On a sliding carriage, a pivot shaft is held between two upright plates. This is the far plate, the one that fixes the shaft endways.

- The pivot axis is 85 mm above the carriage's flat table.
- The shaft is 35 mm in diameter. Bearings and spacers on it end 100 mm from the carriage's middle plane, followed by a ground shim, 45.6 mm across and 2 mm thick. A 48 mm washer clamps everything from outside.
- Screw heads of 13 mm stand on the table 50 mm to either side of the axis, at 90 and 130 mm from the middle plane.
- Loads on the pivot: 5 kN along the slide and 5 kN down, half of each on this part; 2.5 kN sideways, all of it on this part, whenever the robot starts to turn.
- Indoors, 80 a year.

The sideways load sets the thickness. At the table it makes 2,500 N x 85 mm = 212 N m across the plate. With 20 mm of thickness and a 76 mm foot, that is 42 MPa. A 10 mm plate would see four times as much, 168 MPa, at a weld that is loaded to and fro.

The load along the slide bends the plate in its strong direction and adds only 11 MPa. The 76 mm foot ends 5.5 mm short of the screw heads, measured along the slide, which leaves room for the weld.

I laser-cut it from S235 plate: a straight foot running up to a 45 mm radius round the shaft. After welding, the 35 mm bore is cut in line with the other plate's. A 46 mm seat, 2 mm deep, is faced square to it, so the shim lies flush and can be ground to set the shaft's position.

The model, in FreeCAD:

```python
"""Reach cheek. The origin is on the pivot axis, in the plate's outer face, 120 from the carriage's middle plane.
y points up from the table, which lies at y = -85; z points to the middle plane."""

import math
import FreeCAD as App
import Part
from FreeCAD import Vector

DOWN = Vector(0, 0, -1)


def polar(r, angle):
    return Vector(r * math.cos(math.radians(angle)), r * math.sin(math.radians(angle)), 0)


WELD_STOCK = 2  # milled off a stress-relieved weldment where a rail, a bearing block or a pivot's stack is seated
TABLE_DROP = 85
REACH_CHEEK_T = 20
REACH_CHEEK_R = 45
REACH_CHEEK_FOOT = 38
SHAFT_D = 35
STACK_SEAT_D = 46  # the shim's seat, faced into the plate's inner side, square to the bore


def far_cheek_holes(t):
    """The shaft's bore, and round it the seat of the shim."""
    return [Part.makeCylinder(SHAFT_D / 2, t, Vector(0, 0, t), DOWN),
            Part.makeCylinder(STACK_SEAT_D / 2, WELD_STOCK, Vector(0, 0, t), DOWN)]


CHEEK_FEET = [Vector(-REACH_CHEEK_FOOT, -TABLE_DROP, 0), Vector(REACH_CHEEK_FOOT, -TABLE_DROP, 0)]
REACH_CHEEK_HOLES = far_cheek_holes(REACH_CHEEK_T)

# The direction of the outward normal of the right-hand straight side, tangent to the round head
normal = math.degrees(math.atan2(-TABLE_DROP, REACH_CHEEK_FOOT)
                      + math.acos(REACH_CHEEK_R / math.hypot(REACH_CHEEK_FOOT, TABLE_DROP)))
right = polar(REACH_CHEEK_R, normal)
left = polar(REACH_CHEEK_R, 180 - normal)

outline = Part.Wire([
    Part.LineSegment(CHEEK_FEET[0], CHEEK_FEET[1]).toShape(),
    Part.LineSegment(CHEEK_FEET[1], right).toShape(),
    Part.Arc(right, Vector(0, REACH_CHEEK_R, 0), left).toShape(),
    Part.LineSegment(left, CHEEK_FEET[0]).toShape(),
])

cheek = Part.Face(outline).extrude(Vector(0, 0, REACH_CHEEK_T))
for hole in REACH_CHEEK_HOLES:
    cheek = cheek.cut(hole)

result = cheek
Part.show(result)
```
